At a robot's elbow, a cover shuts the open hub of the arm. This part seals the cover against grinding dust and splashes (IP54).

- Hub: mouth 120 mm, flat rim out to 146 mm, six M5 threads on a 133 mm circle, the first at 0°.
- Cover: 146 mm across, in two halves that meet along the line from 90° to 270° with a gap of 0.4 mm.
- In the cover's middle a rubber grommet fills a 36 mm hole and grips a 25 mm cable harness.
- The harness is already in place, with its leads drawn on through the hub, when this part goes on. It must also come off for service without unplugging anything.
- Some oil and grease may reach it.
- One for each robot, 1,500 a year.

A ring on the rim alone would leave the gap between the cover's halves open to the hub. So the gasket is a full disc, 146 mm across, with only the 36 mm hole for the grommet. It backs the gap over its whole length.

To go round the harness it is slit from the hole to the edge. The slit lies at 210°, midway between two screws and 60° from the nearest end of the gap, so one half of the cover lies over all of it. The cover squeezes it only on the rim, along its outer 13 mm; the other 42 mm span the open mouth, where the sealant alone closes it. It is 1 mm wide and gets liquid sealant along its whole length, against the cover too.

Nitrile withstands the grease. A sheet 1 mm thick beds down under six screws, whose holes are 5.5 mm. A steel-rule die cuts outline, holes and slit in one stroke.

CAD program (CadQuery, mm):

```python
"""Elbow gasket. It backs the cover's seam; its own slit lies under one half, and gets liquid sealant."""

import cadquery as cq

CLEAR = {3: 3.4, 4: 4.5, 5: 5.5, 6: 6.6, 8: 9, 10: 11, 12: 13.5, 16: 18}

mouth = 120
cover_d = mouth + 26

GROMMET_D = 36
GASKET_T = 1
GASKET_SLIT = 1
SLIT_ANGLE = 210

gasket = (
    cq.Workplane("XY")
    .circle(cover_d / 2)
    .circle(GROMMET_D / 2)
    .extrude(GASKET_T)
)

cover_bolts = (
    cq.Workplane("XY")
    .polarArray((mouth + 13) / 2, 0, 360, 6)
    .circle(CLEAR[5] / 2)
    .extrude(GASKET_T)
)

slit = (
    cq.Workplane("XY")
    .box(cover_d, GASKET_SLIT, GASKET_T, centered=(False, True, False))
    .rotate((0, 0, 0), (0, 0, 1), SLIT_ANGLE)
)

result = gasket.cut(cover_bolts).cut(slit)
```
